Four arms of a small quadcopter meet under its deck, and this part holds them up against it from below. Measured from the aircraft's centre, M3 screws pass through it at (±19.1, ±25.4) and (±9.3, ±28) mm, and each arm carries a motor at (±111.5, ±96.5) mm that lifts with 25 N. The deck is 3 mm thick and the arms 5 mm. Four more M3 screws hang from the deck with their heads between the arms, at (±15.25, -18.25) and (±15.25, 12.25) mm, and a 2 mm hex key must reach them with this part in place. It is the lowest plate of the aircraft, which lands on gravel; the yearly need is 2,000.

The arms try to fold upward about the centre line. Two motors on one side give 50 N × 111.5 mm = 5.6 N m. This plate and the deck take it as a pair of flanges 8 mm apart, so each carries about 700 N. Across the 65 x 3 mm on the centre line, where no arm crosses, that is under 4 MPa. The two front motors also try to fold the aircraft about its cross axis, with 50 N × 96.5 mm = 4.8 N m, or about 600 N in each flange. There the plate is only 26.4 x 3 mm, which makes 7.6 MPa, the most it sees of the two. Phenolic laminate is strong enough for both, and it routs cleanly to outline.

The plate is 65 mm long and 45.8 mm wide at both ends, which leaves 2.2 mm of material outside the outer screw holes. Between the ends it narrows to 26.4 mm. That waist lets the hex key pass beside the plate to the two rear screws. The two front ones lie under the plate, so each gets a 2.5 mm hole, big enough for the key alone.

All eight arm screws pass through 3.2 mm holes.

The model, in FreeCAD:

```python
"""Clamp plate."""

import math
import FreeCAD as App
import Part
from FreeCAD import Vector

CORNERS = [(-1, -1), (1, -1), (1, 1), (-1, 1)]  # front right, front left, rear left, rear right
CLAMP_T = 3
M3_CLEAR = 3.2
REAR_POST = (9.3, 28)
OUTER_BOLT = (19.1, 25.4)
INNER_BOLT = REAR_POST  # the rear arms share this screw with a standoff
CLAMP_OUTLINE = [(0, 32.5, 0), (12, 32.5, 5), (22.9, 29.4, 3.5), (22.9, 22, 3.5), (13.2, 13.5, 6), (13.2, -10, 6), (22.9, -22, 3.5),
                 (22.9, -29.4, 3.5), (12, -32.5, 5), (0, -32.5, 0)]
KEY_HOLE = 2.5  # for the hex key of the front stack screws
STACK_Y = -3
STACK_PITCH = 30.5


def both(*points):
    """Each point and its twin across the centre line."""
    return [(side * x, y) for x, y in points for side in (-1, 1)]


def outline(corners):
    """A closed face through (x, y, corner radius)."""
    points, edges, ends = [Vector(x, y, 0) for x, y, _ in corners], [], []
    for before, here, after, (*_, radius) in zip(points[-1:] + points, points, points[1:] + points[:1], corners):
        back, on = (before - here).normalize(), (after - here).normalize()
        half_angle = back.getAngle(on) / 2
        reach = radius / math.tan(half_angle)
        middle = here + (back + on).normalize() * (radius / math.sin(half_angle) - radius)
        ends.append((here + back * reach, middle, here + on * reach))
    for (start, middle, end), following in zip(ends, ends[1:] + ends[:1]):
        edges.append(Part.Arc(start, middle, end).toShape())
        edges.append(Part.LineSegment(end, following[0]).toShape())
    return Part.Face(Part.Wire(edges))


def mirrored(half):
    """All the corners of an outline, from its half at +x."""
    return [c for c in half + [(-x, y, r) for x, y, r in reversed(half) if x] if c[0] or c[2]]


def symmetric(half):
    return outline(mirrored(half))


PRESS_NUTS = both(OUTER_BOLT, (OUTER_BOLT[0], -OUTER_BOLT[1]), (INNER_BOLT[0], -INNER_BOLT[1]))
ARM_BOLTS = PRESS_NUTS + both(INNER_BOLT)
STACK_HOLES = [(i * STACK_PITCH / 2, j * STACK_PITCH / 2) for i, j in CORNERS]
STACK_POSTS = [(x, STACK_Y + y) for x, y in STACK_HOLES]
CLAMP_HOLES = {M3_CLEAR: ARM_BOLTS, KEY_HOLE: STACK_POSTS[:2]}

part = symmetric(CLAMP_OUTLINE).extrude(Vector(0, 0, CLAMP_T))
for diameter, places in CLAMP_HOLES.items():
    for x, y in places:
        part = part.cut(Part.makeCylinder(diameter / 2, CLAMP_T + 2, Vector(x, y, -1)))

result = part
Part.show(result)
```
